Where a robot's arm joint has its motor in line with a strain wave gear, this part closes the gear, carries the motor and passes the gear ring's 54 N m peak torque to the link's plate. Taking the plate's face as datum: the plate has a 44 mm H7 bore; the motor, 38 mm across, stands in that bore with its face on the datum, a 16 mm pilot and four M3 threads on a 30 mm circle, and is screwed on from the gear's side; the gear ring, 60 mm outside with twelve 3.4 mm holes on a 54 mm circle, begins 7 mm below, level with the rim of its 43 mm flexible cup, the wave generator begins at 7.3 mm, and the gear's housing, 66 mm outside, closes round the ring from 9.8 mm down. Six M3 screws of class 12.9 run through ring and part into the plate, two more hold the gear shut before it is fitted, grease must stay in, and six are needed a year.

Everything here is concentric, so the part is turned from 7075 bar in two chuckings and then drilled.

A thin ring, 43.96 mm outside and 2.5 high, centres it in the plate's bore; inside, at 39 mm, it leaves the motor 0.5 all round. On the other side a socket 2.5 deep takes the gear ring's 60 mm rim. The web between is relieved by 1 mm out to 46 mm diameter, so the flexible cup's rim turns free of it. That leaves 6 mm of web. The motor's screw heads are sunk 3.2 into it, which keeps them below the surface and clear of the wave generator, with 2.8 mm under each head.

Torque passes by friction: six M3 screws at about 3.8 kN, a friction of 0.15 and a 27 mm radius hold 92 N m against 54. The gear ring's face is set in sealant, so count only 0.1 there: that leaves 62 N m, still enough. Two tapped holes on the same circle take the screws that keep the gear shut.

Bare metal faces don't hold grease: liquid sealant goes between part and gear ring and under the motor's face, and threadlocker on the screws. They don't close the way along the motor's shaft, where the 16 mm bore lets grease through to the motor. A lip seal in that bore would find only 1 mm of round shaft, between the motor's 2 mm pilot and the shaft's flat. The motor's buyer is therefore asked for a front bearing of 6 mm bore with a rubbing seal; a plain shield would leave a gap.

The part in build123d (millimetres):

```python
"""Motor cover 17."""

import math
from types import SimpleNamespace as Sizes
from build123d import *

FIT = 0.04
LEAD = 0.5
PITCH = {1.6: 0.35, 2: 0.4, 2.5: 0.45, 3: 0.5, 4: 0.7, 5: 0.8, 6: 1, 8: 1.25}
CLEAR = {1.6: 1.8, 2: 2.4, 2.5: 2.9, 3: 3.4, 4: 4.5, 5: 5.5, 6: 6.6}
COVER_T = 7
MOTOR_SPIGOT = 44
SPIGOT_H = 2.5
HOUSING_WALL = 3
DISC_SPIGOT = 2
SPLINE_HOLES = 12
IN_LINE_TIES = 60


def gear(**sizes):
    """A cup-type strain wave set with its crossed roller bearing, and the heights that follow from them."""
    g = Sizes(**sizes)
    g.radius = g.od / 2 + HOUSING_WALL
    g.ring_low = -COVER_T - g.ring_w
    g.cup_low = -COVER_T - g.cup
    g.bearing_top = g.cup_low - g.disc_t
    g.bearing_low = g.bearing_top - g.bearing_w
    g.hub_top = g.bearing_top - DISC_SPIGOT
    g.face = g.bearing_low - g.flange_t
    g.set_screw_z = g.ring_low - g.wave_hub_h / 2
    g.notched = g.bearing_d - g.boss_pcd - g.boss_m < 2  # the flexspline's screws would leave the flange's hub no wall
    return g


G17 = gear(size=17, ratio=120, rated=24, average=39, peak=54, efficiency=0.7, od=60, ring_w=6.5, pcd=54, skip=2, stack_m=3, stack_l=55, teeth_d=43.2, cup=27.9,
           boss=27, boss_t=3.6, boss_bore=11, boss_pcd=19, boss_n=6, boss_m=5, boss_l=22, boss_pins=0, wave_hub=19, wave_hub_h=4.6,
           bearing_d=25, bearing_od=41, bearing_w=8, rollers=32.7, disc_t=3.1, retainer_t=3.5,
           flange_d=38, flange_t=7, out_pcd=31, out_m=4, spread=20, pilot=12, dowel=4, dowel_l=10, grams=(75, 30, 45, 29, 21))
M90 = Sizes(name="Motor 90 W", d=38, body=58, encoder=10, shaft_d=6, shaft=18, pilot=16, pcd=30, m=3, n=4, torque=0.15, rpm=5700)
M5 = Sizes(name="Gear motor 5 W", d=24, body=32, encoder=4, shaft_d=4, shaft=16, pilot=0, pcd=17, m=2.5, n=2, torque=0.85, rpm=24)
WRIST_MOTOR_TURN = 36
Z = Vector(0, 0, 1)
CUT = Mode.SUBTRACT


def polar(radius, angle):
    return radius * math.cos(math.radians(angle)), radius * math.sin(math.radians(angle))


def ring(pcd, count, z=0, start=0):
    return [(*polar(pcd / 2, start + 360 * i / count), z) for i in range(count)]


def axes(origin, z, x=None):
    """A frame at origin with these axes."""
    return Location(Plane(origin, x_dir=x, z_dir=z))


def outline(*corners):
    """A polygon; a third number rounds that corner."""
    with BuildSketch() as sketch:
        with BuildLine():
            Polyline(*[c[:2] for c in corners], close=True)
        make_face()
        for x, y, radius in (c for c in corners if len(c) > 2):
            fillet(sketch.vertices().sort_by_distance((x, y, 0))[0], radius)
    return sketch.sketch


def turned(*corners, mode=Mode.ADD):
    """Revolves a profile (r, z) about Z; a third number chamfers that corner."""
    profile = []
    for i, (r, z, *size) in enumerate(corners):
        for other in (corners[i - 1], corners[(i + 1) % len(corners)]) if size else ():
            step = size[0] / math.dist((r, z), other[:2])
            profile.append((r + (other[0] - r) * step, z + (other[1] - z) * step))
        profile += [] if size else [(r, z)]
    revolve(Plane.XZ * outline(*profile), Axis.Z, mode=mode)


def rods(spots, way, diameter, length, mode=Mode.ADD):
    """Cylinders that start at the spots and run against way."""
    with Locations(*[axes(spot, way) for spot in spots]):
        Cylinder(diameter / 2, length, align=(Align.CENTER, Align.CENTER, Align.MAX), mode=mode)


def drill(spots, way, diameter, depth):
    """Plain holes in a face that looks along way."""
    rods(spots, way, diameter, depth, CUT)


def tap(spots, way, m, depth, blind=False):
    """Tapped holes at their major diameter; a blind one is drilled two pitches deeper."""
    rods(spots, way, m, depth, CUT)
    if blind:
        rods(spots, way, round(m - PITCH[m], 2), depth + 2 * PITCH[m], CUT)


def stack_spots(g, z=0):
    """The holes of a circular spline whose screws go on into the joint's plate."""
    return [spot for i, spot in enumerate(ring(g.pcd, SPLINE_HOLES, z)) if i % g.skip]


def tie_spots(g, belted, z=0):
    """Two more screws hold in the cover and keep the gear unit shut; their tips clock it on the plate."""
    return ring(g.pcd, 2, z, 0 if belted else IN_LINE_TIES)


def motor_spots(motor, z=0, x=0):
    return [(a + x, b, z) for a, b, _ in ring(motor.pcd, motor.n, z, WRIST_MOTOR_TURN if motor is M5 else 45)]


def cover_rim(g):
    """The part of a cover's profile that centres on the circular spline and closes the gear."""
    return [(g.radius, 0, LEAD), (g.radius, -COVER_T - 2.5, LEAD), (g.od / 2, -COVER_T - 2.5, LEAD), (g.od / 2, -COVER_T),
            (round(g.teeth_d / 2 + 1.4), -COVER_T), (round(g.teeth_d / 2 + 1.4), 1 - COVER_T)]


# Grease is kept in by liquid sealant on the gear ring's and the motor's faces, threadlocker on the screws, and the rubbing seal of the motor's front bearing
spigot, clear = (MOTOR_SPIGOT - FIT) / 2, M90.d / 2 + 0.5
with BuildPart() as cover:
    turned((M90.pilot / 2, 0, LEAD), (clear, 0), (clear, SPIGOT_H), (spigot, SPIGOT_H, LEAD), (spigot, 0), *cover_rim(G17), (M90.pilot / 2, 1 - COVER_T))
    drill(stack_spots(G17), Z, CLEAR[3], COVER_T)
    tap(tie_spots(G17, belted=False), Z, 3, COVER_T)
    drill(motor_spots(M90, 1 - COVER_T), -Z, 6, 3.2)
    drill(motor_spots(M90, 1 - COVER_T), -Z, CLEAR[3], COVER_T - 1)

result = cover.part
```
